In a drone's left outer wing, 0.4 mm aluminium skins must be kept from buckling at 3.8 g in the bay between two ribs 479 mm apart. We need the filling for this bay, 40 a year. The wing is 13% thick, with 4% camber; its chord falls from 595 to 558 mm outward. Distances count forward from the aileron's hinge line, 125 mm ahead of the trailing edge. A round spar, 44.45 mm in diameter, crosses at 351 mm by the inner rib and 333 mm by the outer, its axis 34 mm above the lower skin. From the inner rib to 87 mm outboard, a servo must come out through a hatch in the lower skin, between 88 and 194 mm. Leads run along at 238 mm, and a 14 mm tube at 30 mm. The filling goes in from above, once spar and lower skin are in place.

Pulling up loads the upper skin in compression. A flat sheet of that thickness, 350 mm wide between spar and hinge, would buckle below 1 MPa, and the skin's slight curve helps too little, so it needs support everywhere. The lower skin is then in tension and needs much less.

So the core is a roof on legs, routed from a block of rigid foam. Its top follows the upper skin, less a glue line. From below it is hollowed in steps that leave at least 3 mm of roof. Webs 6 mm thick stand on the lower skin, one just behind the spar and three with their front faces 216, 133 and 45 mm ahead of the hinge, and the last one closes the wing ahead of the aileron. Their feet are cut in one plane, and epoxy paste fills the gap to the curved skin, which is up to 2 mm.

A channel with a round vault drops over the spar and is bonded to it. For the first 95 mm the webs at 216 and 133 mm are cut away, which frees the servo and its hatch. The core is 473 mm long, 3 mm clear of each rib.

The model, in build123d:

```python
"""Left second core. Its inner end is at X = 0 and outboard is -X; Y runs aft from the hinge line, Z up from the webs' feet."""

import functools
import math
from build123d import *

BOND = 0.1
JOINT_X = 1330
TIP_X = 3330
WING_Y, WING_Z, INCIDENCE = 10, 818, 2.3
ROOT_CHORD, TIP_CHORD, TIP_SETBACK = 635, 477, 83
WING_FOIL = (0.04, 0.13)  # camber, thickness
EDGE = 0.55  # half the thickness of a trailing edge, where the two skins are bonded
SKIN, SEAM = 0.4, 0.5  # 0.016 inch 6061-T6: the skins close the torsion box, and foam cores keep them from buckling
CENTRE_PANEL = ((-JOINT_X, 0, ROOT_CHORD), (JOINT_X, 0, ROOT_CHORD))  # x, leading edge, chord
OUTER_PANEL = ((JOINT_X + SEAM, 0, ROOT_CHORD), (TIP_X, TIP_SETBACK, TIP_CHORD))
SPAR_Y = 150
MAIN_SPAR_Y = 145
SPAR_BOTTOM = 798
MAIN_SPAR = (80, 60, 2.5)
JOINER, TIP_SPAR, OUTER_SPAR = (50.8, 3), (44.45, 2.1), (35, 1.5)  # drawn 7075 tube: diameter, wall; 2 and 1 3/4 inch telescope with a glue line
FERRULE_DROP = 1.4
MAIN_SPAR_Z = JOINER_Z = SPAR_BOTTOM + MAIN_SPAR[1] / 2
OUTER_SPAR_Z = JOINER_Z - FERRULE_DROP
RIB = 4
RIB_BAY = 332
CORE_NOSE, CORE_WEB, CORE_ROOF, CORE_GAP, SPAR_PLAY = 0.055, 6, 3, 3, 0.5  # a core begins at this part of the chord; its webs, its least roof, its gaps to ribs and spar
CORE_STEP, CORE_FOOT = 22, 8  # its ceilings follow the skin in steps of this width at least; only a centre core lies on a box spar, with two feet
CENTRE_WEBS_Y, OUTER_WEBS, CORE_BOLT_HOLE = (286, 386, 486), (216, 133, 45), 24  # front faces; the outer ones ahead of the hinge, where the last closes the cove
WING_BOLT_X = 133
AILERON_CHORD = 125
HINGE_Z = 13.5
HINGE_SWEEP = -math.degrees(math.atan2(ROOT_CHORD - TIP_SETBACK - TIP_CHORD, TIP_X - JOINT_X))
AILERON_HINGES, AILERON_SERVOS = (70, 985, 1900), (502, 1417)  # ribs, along the hinge line
SERVO_ROOM = (-48, 100)  # along the hinge from its rib, the cores have no web in a servo's way


def spot(place, *point):
    return (place * Pos(*point)).position


WING = Pos(0, WING_Y, WING_Z) * Rot(-INCIDENCE, 0, 0)
HINGE_LINE = Pos(JOINT_X, ROOT_CHORD - AILERON_CHORD, HINGE_Z) * Rot(0, 0, HINGE_SWEEP)


def spaced(a, b, count):
    return [a + (b - a) * k / (count - 1) for k in range(count)]


def curve(points):
    return Edge.make_spline([Vector(p) for p in points], parameters=list(range(len(points))))


def lines(*points):
    return [Edge.make_line(a, b) for a, b in zip(points, points[1:])]


def foil_side(x, nose, chord, foil, side, inset=0.0, to=1.0, edge=EDGE):
    """Points of the upper (1) or lower (-1) side of a four-digit aerofoil, from its nose aft, inset from the surface."""
    def point(root):
        u = root * root
        half = 5 * foil[1] * (0.2969 * root - 0.126 * u - 0.3516 * u ** 2 + 0.2843 * u ** 3 - 0.1036 * u ** 4)
        camber = foil[0] * ((0.8 * u - u * u) / 0.16 if u < 0.4 else (0.2 + 0.8 * u - u * u) / 0.36)
        return Vector(x, nose + chord * u, chord * (camber + side * half) + side * edge * u)

    points = []
    for root in spaced(0, math.sqrt(to), 19):
        way = (point(root + 1e-3) - point(root - 1e-3)).normalized()
        inward = Vector(0, 0, -side) if root == 1 else Vector(0, way.Z, -way.Y) * side
        points.append(point(root) + inward * inset)
    return points


def flat_line(line):
    return Pos(0, 0, -line.position.Z) * line


LEVEL_OF = {JOINER: JOINER_Z, TIP_SPAR: JOINER_Z, OUTER_SPAR: OUTER_SPAR_Z}


def under_skin(panel, point, side):
    """The height of the glue line inside a wing skin, over or under a point."""
    _, nose, chord = row_at(panel, point.X)
    return spot(WING, foil_side(point.X, nose, chord, WING_FOIL, side, SKIN + BOND, (point.Y - WING_Y - nose) / chord)[-1]).Z


def core_layout(panel, plan, length, spar, spar_y, spar_z, webs, gap=None):
    """A core stands on its webs, X along the span from its inner end and Y aft. Gives its place, its outline, its grooves as (name, corners, ceiling), and the axis and radius of the vault over a round spar."""
    def edge(y_at):
        a, b = (spot(plan.inverse(), x, y_at(x), 0) for x, *_ in panel)
        return [(x, a.Y + (b.Y - a.Y) * (x - a.X) / (b.X - a.X)) for x in (0, length)]

    def square(y, a=0, b=length):
        return [(a, y), (b, y)]

    def heights(side, *edges):
        return [under_skin(panel, spot(plan, *p, 0), side) for e in edges for p in e]

    def hollow(name, a, b):
        count = max(math.floor(min(q[1] - p[1] for p, q in zip(a, b)) / CORE_STEP), 1)
        steps = [[(x, y0 + (y1 - y0) * t) for (x, y0), (_, y1) in zip(a, b)] for t in spaced(0, 1, count + 1)]
        return [(name, p + q[::-1], math.floor(min(heights(1, p, q)) - bottom) - CORE_ROOF) for p, q in zip(steps, steps[1:])]

    def beside_spar(s, more=0):
        return edge(lambda x: spar_y + s * (spar[0] / 2 + SPAR_PLAY + more))

    nose = edge(lambda x: WING_Y + row_at(panel, x)[1] + CORE_NOSE * row_at(panel, x)[2])
    fronts, backs = [square(y) for y in webs], [square(y + CORE_WEB) for y in webs]
    bottom = round(max(heights(-1, beside_spar(1), *backs)), 1)
    channels = [step for name, a, b in zip(("front", "middle", "rear"), (beside_spar(1, CORE_WEB), *backs), fronts) for step in hollow(f"{name} channel", a, b)]
    boxed = spar == MAIN_SPAR
    on_spar = spar_z - bottom + (spar[1] / 2 + BOND if boxed else 0)
    vault = None if boxed else ([Vector(*p, on_spar) for p in edge(lambda x: spar_y)], spar[0] / 2 + BOND)
    grooves = [*hollow("nose", nose, beside_spar(-1)), *channels, ("channel for the spar", beside_spar(-1) + beside_spar(1)[::-1], on_spar)]
    if boxed:
        grooves += [step for step in hollow("relief over the spar", beside_spar(-1, -CORE_FOOT), beside_spar(1, -CORE_FOOT)) if step[2] > on_spar]
    if gap:
        grooves.append(("room for the servo", square(webs[0] - CORE_WEB, *gap) + square(webs[1] + 2 * CORE_WEB, *gap)[::-1], min(ceiling for *_, ceiling in channels)))
    return Pos(0, 0, bottom) * plan, nose + backs[-1][::-1], grooves, vault


def core_length(a, b):
    return b - a - RIB - 2 * CORE_GAP


@functools.cache
def core_of(bay):
    """The centre panel's core (bay None), or one of the outer panel's four."""
    if bay is None:
        length = RIB_BAY - 2 * CORE_GAP
        return CENTRE_PANEL, *core_layout(CENTRE_PANEL, Pos(-length / 2, 0, 0), length, MAIN_SPAR, MAIN_SPAR_Y, MAIN_SPAR_Z, CENTRE_WEBS_Y)
    a, b = sorted(AILERON_HINGES + AILERON_SERVOS)[bay:bay + 2]
    start, length, spar = a + RIB / 2 + CORE_GAP, core_length(a, b), (JOINER, TIP_SPAR, OUTER_SPAR, OUTER_SPAR)[bay]
    plan = flat_line(Pos((WING * HINGE_LINE).position) * Rot(0, 0, HINGE_SWEEP)) * Pos(start, 0, 0)
    gap = (0, a + SERVO_ROOM[1] - start) if a in AILERON_SERVOS else (b + SERVO_ROOM[0] - start, length)
    return OUTER_PANEL, *core_layout(OUTER_PANEL, plan, length, spar, SPAR_Y, LEVEL_OF[spar], [-y for y in OUTER_WEBS], gap)


def core_crown(bay):
    """The curve of a core's top at each end of its panel, in the core's frame."""
    panel, place, *_ = core_of(bay)
    return [curve([spot(place.inverse() * WING, p) for p in foil_side(*row, WING_FOIL, 1, SKIN + BOND)]) for row in panel]


CORE_BOLT_HOLES = [(RIB_BAY / 2 - CORE_GAP + s * WING_BOLT_X, SPAR_Y) for s in (1, -1)]


@functools.cache
def wing_core(bay):
    """Rigid structural foam, bonded to both skins and to the spar."""
    _, _, outline, grooves, vault = core_of(bay)
    down = Vector(0, 0, -100)
    under_crown = Solid.make_loft([Wire([c, *lines(c @ 1, c @ 1 + down, c @ 0 + down, c @ 0)]) for c in core_crown(bay)], ruled=True)
    with BuildPart() as core:
        with BuildSketch():
            Polygon(*outline, align=None)
        extrude(amount=100)
        add(under_crown, mode=Mode.INTERSECT)
        for _, groove, ceiling in grooves:
            with BuildSketch():
                Polygon(*groove, align=None)
            extrude(amount=ceiling, mode=Mode.SUBTRACT)
        if bay is None:
            with Locations(*CORE_BOLT_HOLES):
                Hole(CORE_BOLT_HOLE / 2)
        else:
            (a, b), radius = vault
            add(Solid.make_cylinder(radius, 3 * (b - a).length, Plane(a - (b - a), x_dir=(0, 0, -1), z_dir=b - a)), mode=Mode.SUBTRACT)
    return core.part


def row_at(panel, x):
    return [a + (b - a) * (x - panel[0][0]) / (panel[1][0] - panel[0][0]) for a, b in zip(*panel)]


shape = wing_core(1)

with BuildPart() as left:
    add(shape.mirror(Plane.YZ))

result = left.part
```
